Two thousand of these a year, please: the lower guide of a small sprung plunger that strokes every 20 seconds, day and night.

It is pressed into the foot of an aluminium tube, in a 6.2 H7 bore. A ground stainless stem of 4.5 mm slides through it, greased once for life. Taking the tube's foot face as zero:
- A compression spring, 5.7 mm outside and 4.8 mm inside, stands on the guide's upper end. Its other end is at +22 mm, and it needs 19.5 mm of length.
- The spring pushes down with 2.0 to 3.9 N.
- On every return stroke an 8 mm hexagon on the stem comes up against the guide's underside, at −1 mm.

The tube is later pushed foot first through a 10 mm bore, so nothing at the foot may catch there.

The guide has three jobs: bearing for the stem, seat for the spring and stop for the hexagon. Free-cutting brass C360 runs well on ground stainless with grease, and it is turned and reamed in one chucking.

The body is 6.23 mm, made to js7, so it stays 0.008 to 0.038 mm tight in the H7 bore. It goes 2.5 mm into the tube, which leaves the spring its 19.5 mm.

A flange 1 mm thick lies on the tube's foot. It sets the depth when pressing in, and it takes the hexagon's blows from below straight into the tube instead of through the press fit. At 9 mm diameter it passes the 10 mm bore.

The bore of 4.6 mm gives the stem 0.1 mm of play, part of which the press fit takes up. It runs through body and flange, 3.5 mm in all. Small 0.2 mm chamfers ease the pressing in and the stem's entry.

The model, in build123d:

```python
"""Lower bush, upright: z = 0 is the flange's underside, and the tube's foot face lies at z = 1."""

from build123d import *

SLEEVE_BORE = 6.2  # the tube's bore
LOWER_BUSH_BORE, LOWER_BUSH_L = 4.6, 2.5
FLANGE_D, FLANGE_T = 9, 1
BUSH_PRESS = 0.03
BUSH_EDGE = 0.2
UP = (Align.CENTER, Align.CENTER, Align.MIN)

with BuildPart() as bush:
    Cylinder((SLEEVE_BORE + BUSH_PRESS) / 2, FLANGE_T + LOWER_BUSH_L, align=UP)
    chamfer(bush.edges().sort_by(Axis.Z)[-1], BUSH_EDGE)
    Cylinder(FLANGE_D / 2, FLANGE_T, align=UP)
    with Locations((0, 0, FLANGE_T + LOWER_BUSH_L)):
        CounterSinkHole(LOWER_BUSH_BORE / 2, LOWER_BUSH_BORE / 2 + BUSH_EDGE, counter_sink_angle=90)

result = bush.part
```
